This pin is the mechanical limit of a robot's base axis. A dog under the turning part strikes it at both ends of the swing.

Datum is the flat iron top of the base, 123 mm from the axis. Below it is a solid boss: 50 mm deep, 60 mm wide, reaching 24 mm behind the pin's centre and 41 mm ahead. A screw can come in from the boss's rear face, 30 mm down. Above the datum a post of the base rises 78 mm, its face 11.5 mm behind the pin's centre; a round way 29 mm across, cut down that face, lets the pin in and out. The dog's lower edge passes 41 mm above the datum, and another lug passes over the pin at 56 mm. The pin wears a urethane sleeve 25 mm across.

The drive can push with 662 N m, which must leave no lasting bend. A crash at full speed brings 290 J. The pin may be scrapped by that, but it must not break, nor meet the dog with more than 25 kN. A fitter then changes it on site.

Yearly need: 300, plus spares.

The pin is a fuse, so it has to be weaker than the base and tough. I turn it from normalised S355 and leave it soft. Blackening holds a film of oil, which keeps rust off.

The drive's push is 662 / 0.123 = 5.4 kN. The pin ends 52 mm above the datum, so the dog overlaps it by 11 mm and pushes about 42.7 mm above the neck's root. A 20 mm neck then sees 5,400 × 42.7 / 785 = 294 MPa, below the yield of 345 MPa.

In a crash the neck bends and leans away, so the dog bears with its lower edge, 37.2 mm above the neck's root. Even at a tensile strength of 630 MPa it meets the dog with only 1,333 × 630 / 37.2 = 23 kN. I expect a bend of about 30 degrees, to be tested.

The foot is 28 mm thick, 2.7 times as strong in bending, and sits 42 mm deep with 0.1 mm of play, so that it lifts out afterwards. A cone joins foot and neck in place of a square step. It runs into the neck with a radius of 3 mm, which ends 3.8 mm above the datum. Without it they would meet at 29 degrees in a sharp corner, just where the neck bends and a crack would start. A groove 7 mm wide, 30 mm down, takes the point of an M6 set screw.

CAD program (CadQuery, mm):

```python
"""J1 stop pin."""

import cadquery as cq

RUN_PLAY = 0.05

BOX_TOP = 176
J1_STOP_R, J1_STOP_TOP = 123, 228
J1_STOP_NECK, J1_STOP_FOOT, J1_STOP_DEPTH = 20, 28, 42
SOCKET_BOSS_X = (-147, -82)
J1_STOP_SCREW_Z, J1_STOP_SCREW_LENGTH = BOX_TOP - 30, 12  # bears in a groove of the pin's foot
J1_STOP_L, J1_STOP_CONE = J1_STOP_TOP - BOX_TOP, (-4, 3)


def j1_stop_pin():
    """z = 0 is the mouth of its socket; a cone leads from the foot to the neck, with a radius where the neck bends."""
    foot, neck, (low, high) = J1_STOP_FOOT / 2 - RUN_PLAY, J1_STOP_NECK / 2, J1_STOP_CONE
    root, z = -SOCKET_BOSS_X[0] - J1_STOP_R - J1_STOP_SCREW_LENGTH, J1_STOP_SCREW_Z - BOX_TOP
    groove = [(foot, z - 3.5), (root, z - 3.5), (root, z + 3.5), (foot, z + 3.5)]
    profile = [
        (0, -J1_STOP_DEPTH),
        (foot - 1, -J1_STOP_DEPTH),
        (foot, 1 - J1_STOP_DEPTH),
        *groove,
        (foot, low),
        (neck, high),
        (neck, J1_STOP_L - 1),
        (neck - 1, J1_STOP_L),
        (0, J1_STOP_L),
    ]
    return (
        cq.Workplane("XZ")
        .polyline(profile)
        .close()
        .revolve(360, (0, 0, 0), (0, 1, 0))
        .edges(cq.selectors.NearestToPointSelector((0, 0, high)))
        .fillet(3)
    )


result = j1_stop_pin()
```
